Lower shell of a drone's plug-in battery; a lid closes it 18.3 mm above the bay's floor. It slides in from above. Datum: midline, bay floor, front end of the bay; y runs rearward.

- Bay: 88.5 mm long. Up to y 55 at the floor and y 57.8 at the top it has no side walls, and the shell forms the aircraft's flank, 63 mm wide. Behind that, walls stand 59.9 mm apart at the floor and 60.4 mm at the top. Ribs on these walls, at y 62 and 82, and on the bay's two ends locate the shell with 0.07 mm of play on each side.
- Cells: 47 x 74 x 24 mm, centred at y 39.7; 51 Wh, so the shell must resist fire.
- Plug: 26 x 5 mm, up through the floor at y 82.5.
- Two latches, y 27: buttons of 15 x 7 mm, 6.3 mm up, move in by 1.2 mm. Their hooks pass down into slots 25.2 to 28.7 mm from the midline.
- Each latch's spring, 3.6 mm wide, bears inward 24.75 mm from the midline with up to 7.4 N; a hard thumb on the latch makes that 20 N.
- 10,000 a year.

The shell is a battery box and a piece of the aircraft's skin at once. I mould it in flame-rated PC-ABS with 1.1 mm walls, which leaves the width to cells and latches.

In plan it steps: 63 mm wide in front, where it shows, and 59.9 mm at the rim behind, where it slides between the walls. The sides taper by 0.8°, which frees the mould and eases the pack into the bay.

Each flank has a window 0.2 mm larger all round than its button, formed by a slide in the tool. The floor has slots for the hooks and an opening of 26.6 x 5.6 mm for the plug.

A wall 1.1 mm thick and 13.8 mm long stands beside the cells behind each latch, with a cradle for the spring. At 20 N, 5.2 mm up, it bends at 37 MPa. A ridge 0.3 mm high runs round the rim and melts when the lid is welded on.

The part in CadQuery (millimetres):

```python
"""Battery case, in the aircraft's coordinates: the bay's floor is at z = 26.7 and its front end at y = -22."""

import math
import cadquery as cq

WALL = 1.3
DRAFT = 0.8
ARMS = {
    "front": dict(hinge=(43, -63), foot=18, length=118, open=-23, folded=81, seat=43.5, pod=11),
    "rear": dict(hinge=(41, 79), foot=29, length=106, open=41, folded=-88, seat=47.5, pod=9),
}
BARREL_H = 11.6
LUG_GAP = 0.2
UPPER_LUG = 4.2
HALF = 31.5
RIM = {end: arm["foot"] + BARREL_H + LUG_GAP + UPPER_LUG for end, arm in ARMS.items()}
FLOOR_TOP = 26.7
BAY_FRONT, BAY_REAR, NOTCH_END = -22, 66.5, 33
PLUG_Y = 60.5
PLUG_W = 26
PLUG_L = 5
LATCH_Y, LATCH_Z, LATCH_W, LATCH_H, LATCH_TRAVEL = 5, 33, 15, 7, 1.2
LATCH_FACE = 29.9
LATCH_T = 1.3
LATCH_RIB = 23.7
LATCH_STOP_Y = 6
DIRECTOR = 0.3


def slope(degrees):
    return math.tan(math.radians(degrees))


def both(half):
    """A closed outline from its +x half."""
    return [*half, *[(-x, y) for x, y in reversed(half)]]


def drafted(x0, x1, y0, y1, start, end, draft=DRAFT, r=0):
    """A rectangular block that narrows from start to end."""
    sections = []
    for z, by in ((start, 0), (end, abs(end - start) * slope(draft))):
        section = cq.Sketch().rect(x1 - x0 - 2 * by, y1 - y0 - 2 * by)
        if r:
            section = section.vertices().fillet(max(r - by, 0.2))
        sections.append(section.moved(cq.Location(((x0 + x1) / 2, (y0 + y1) / 2, z))))
    return cq.Workplane("XY").placeSketch(*sections).loft(ruled=True)


def across(points, reach=70):
    """A side view (y, z) drawn out to both sides."""
    return cq.Workplane("YZ").polyline(points).close().extrude(reach, both=True)


CASE_FOOT, CASE_WALL = FLOOR_TOP, 1.1
CASE_FLOOR = CASE_FOOT + CASE_WALL
BATTERY_FRONT, BATTERY_REAR = BAY_FRONT + 0.1, BAY_REAR - 0.45
CASE_NARROW = HALF - WALL - 0.25


def case_skin(wall=0):
    top, low = RIM["rear"] + bool(wall), CASE_FOOT + wall
    wide, narrow = HALF - wall, CASE_NARROW - wall
    notch = across([(-30, 20), (NOTCH_END - 1.35 - wall, 20), (NOTCH_END + 3.35 - wall, 50), (-30, 50)])
    rear = drafted(-narrow, narrow, 20 + wall, BATTERY_REAR - wall, top, low, r=max(0.5 - wall, 0.2))
    return drafted(-wide, wide, BATTERY_FRONT + wall, 60 - wall, top, low).intersect(notch).union(rear)


def latch_spring():
    """Spring wall and the cradle on it"""
    half = [(3.1, CASE_FLOOR - 0.3), (3, LATCH_Z + 1), (2, LATCH_Z + 1), (1.95, LATCH_Z - 1.95)]
    points = [(LATCH_Y + y, z) for y, z in both(half)]
    profile = cq.Sketch().polygon([*points, points[0]]).vertices(">>Y[1]").fillet(1.9)
    cradle = cq.Workplane("YZ", origin=(LATCH_RIB + 0.8, 0, 0)).placeSketch(profile).extrude(0.65)
    reach = LATCH_STOP_Y + 0.9
    return drafted(
        LATCH_RIB, LATCH_RIB + 1.1, LATCH_Y - reach, LATCH_Y + reach, CASE_FLOOR - 0.3, LATCH_Z + 3, 0.6
    ).union(cradle)


def latch_button(play=0):
    return (
        cq.Workplane("YZ", origin=(HALF + 1, LATCH_Y, LATCH_Z))
        .rect(LATCH_W + 2 * play, LATCH_H + 2 * play)
        .extrude(-3)
        .edges("|X")
        .fillet(1.8 + play)
    )


def latch_slot():
    x0, x1 = LATCH_FACE - LATCH_T - LATCH_TRAVEL - 2.2, LATCH_FACE - 1.2
    return (
        cq.Workplane("XY", origin=((x0 + x1) / 2, LATCH_Y, CASE_FOOT))
        .rect(x1 - x0, 8.6)
        .extrude(CASE_WALL)
        .edges("|Z")
        .fillet(0.4)
    )


def rim_block(low, high):
    """The case's plan on the rim, inset by low at its foot and by high at its top."""
    step = NOTCH_END + 2.57

    def plan(by):
        return both([
            (HALF - by, BATTERY_FRONT + by),
            (HALF - by, step - by),
            (CASE_NARROW - by, step - by),
            (CASE_NARROW - by, BATTERY_REAR - by),
        ])

    return (
        cq.Workplane("XY", origin=(0, 0, RIM["rear"]))
        .polyline(plan(low))
        .close()
        .workplane(offset=DIRECTOR)
        .polyline(plan(high))
        .close()
        .loft(ruled=True)
    )


def make_battery_case():
    case = case_skin().cut(case_skin(CASE_WALL))

    spring = latch_spring()
    case = case.union(spring).union(spring.mirror("YZ"))
    for opening in (latch_button(0.2), latch_slot()):
        case = case.cut(opening).cut(opening.mirror("YZ"))

    plug = (
        cq.Workplane("XY", origin=(0, PLUG_Y, CASE_FOOT))
        .rect(PLUG_W + 0.6, PLUG_L + 0.6)
        .extrude(CASE_WALL)
        .edges("|Z")
        .fillet(0.5)
    )
    case = case.cut(plug)

    # Energy director on the rim, drawn as moulded: the weld melts it into the lid
    middle = CASE_WALL / 2
    director = rim_block(middle - 0.25, middle - 0.05).cut(rim_block(middle + 0.25, middle + 0.05))
    return case.union(director)


result = make_battery_case()
```
